To unscrew the lower grid from beneath for cleaning, a cook raises the lower half of a waffle head by this small grip. It sits on the end of a metal spacer, 12.7 mm outside and 6.7 mm inside; from that end face a fixed 1/4-20 stud stands out 9 mm. Lifting takes about 8 N across the stud's axis, between two fingers and often through a cloth. The lid's handle passes a little over 20 mm above the axis. The spot may reach 120 °C and gets batter and wet cloths. Each baker has two, so 4,000 are needed a year.

At 120 °C many plastics soften, and a metal grip would burn more readily. Phenolic stays hard and conducts poorly, so the knob is compression-moulded in it.

Threads cut in phenolic would chip, so it is moulded round a brass insert, in a pocket 8.6 mm across and 10.5 mm deep. The insert ends flush with the knob's foot and is wider than the spacer's bore. The spacer therefore tightens against brass and does not crush the moulding.

The foot is 13 mm across, to match the spacer. From 9 mm up, the neck flares to a head 23 mm across, which gives two fingers an edge to hold and stays well under the lid's handle. The whole knob is 23 mm long, with a domed end that wipes clean. Its widest line, 19.5 mm from the foot, is where the mould parts, so both halves draw off without undercuts.

CAD program (CadQuery, mm):

```python
"""Front knob."""

import cadquery as cq

FRONT_R = 11.5
FRONT_EDGE = 19.5
FRONT_H = 23
INSERT_R = 4.3
INSERT_L = 10.5

# radius of the domed top, from its chord and rise
DOME_A = FRONT_R - 1.5
DOME_RISE = FRONT_H - (FRONT_EDGE + 1.5)
DOME_R = (DOME_A**2 + DOME_RISE**2) / (2 * DOME_RISE)

body = (
    cq.Workplane("XZ")
    .moveTo(0, 0)
    .lineTo(6.5, 0)
    .lineTo(6.7, 9)
    .radiusArc((FRONT_R - 0.3, FRONT_EDGE - 2), 11)
    .lineTo(FRONT_R, FRONT_EDGE)
    .lineTo(DOME_A, FRONT_EDGE + 1.5)
    .radiusArc((0, FRONT_H), -DOME_R)
    .close()
    .revolve(360, (0, 0, 0), (0, 1, 0))
)
insert = cq.Workplane("XY").circle(INSERT_R).extrude(INSERT_L)

result = body.cut(insert)
```
